This small block gives thin ABS covers a screw point without a mark on their outside. One design must serve two places.

In eight places it sits inside a skirt wall that leans inward by 2.5° as it rises. At the height of the block's foot the wall is 6.7 mm outward from the screw's axis. In two places it hangs under a flat, level panel, 20 mm above the block's foot. In both, the fastener comes from below along a vertical axis: an M4 screw that enters by 7 mm, or an M4 stud 8 mm long. The seat below is a 20 mm wide steel strip or a hexagon standoff. The covers come off for service, so the thread must last.

Allow for 200 N along the screw. Ten go into each robot, 600 a year.

The covers are ABS, so the block is ABS too and solvent welds to them. It is small, odd-angled and unseen, which suits printing.

One side leans by 2.5° and lies flat on the skirt wall. The top is level and lies flat on the panel. The block is 20 mm wide and 20 mm high, which gives 400 mm² of bond on the wall. The top has 20 × 11.4 = 227 mm², so 200 N pulls there with 0.9 MPa. It is printed on that top, so the bonding face comes off the bed flat.

A 5 mm hole, 10 mm deep, takes a melted-in M4 brass insert 8 mm long, since a thread cut in plastic would wear with repeated service. The back stands 5.5 mm from the axis, leaving 3 mm of wall beside the hole.

The part in build123d (millimetres):

```python
"""Cover block. Bonded in the skirt by its leaning face, or under the deck panel by its top; it takes an insert from below."""

import math
from build123d import *

SKIRT_WALL, SKIRT_TAPER = 4, 2.5
SKIRT_Z = 78
SKIRT_HALF = 281
BLOCK, BLOCK_IN, LUG_AT, LUG_Z = (20, 20), 5.5, (85, 270), 84  # the skirt stands on eight lugs and lifts off over the whole body
SKIRT_LEAN = math.tan(math.radians(SKIRT_TAPER))


def skirt_half(z):
    return SKIRT_HALF - (z - SKIRT_Z) * SKIRT_LEAN


ON_TOP = (Align.CENTER, Align.CENTER, Align.MIN)


def polygon(points, plane=Plane.XY):
    """A closed outline; a third number rounds that corner."""
    with BuildSketch(plane) as sketch:
        with BuildLine():
            Polyline(*[p[:2] for p in points], close=True)
        make_face()
        for p in (p for p in points if len(p) > 2 and p[2]):
            fillet(sketch.vertices().sort_by_distance((*p[:2], 0))[0], p[2])
    return sketch.sketch


def rod(d, low, high, spots=((0, 0),), mode=Mode.ADD, plane=Plane.XY):
    with Locations(*[plane * Pos(x, y, low) for x, y in spots]):
        Cylinder(d / 2, high - low, align=ON_TOP, mode=mode)


def bore(d, low, high, spots=((0, 0),), plane=Plane.XY):
    rod(d, low, high, spots, Mode.SUBTRACT, plane)


(width, height), out = BLOCK, skirt_half(LUG_Z) - SKIRT_WALL - LUG_AT[1]
with BuildPart() as part:
    extrude(polygon([(-BLOCK_IN, 0), (out, 0), (out - height * SKIRT_LEAN, height), (-BLOCK_IN, height)], Plane.YZ), width / 2, both=True)
    bore(5, 0, 10)

result = part.part
```
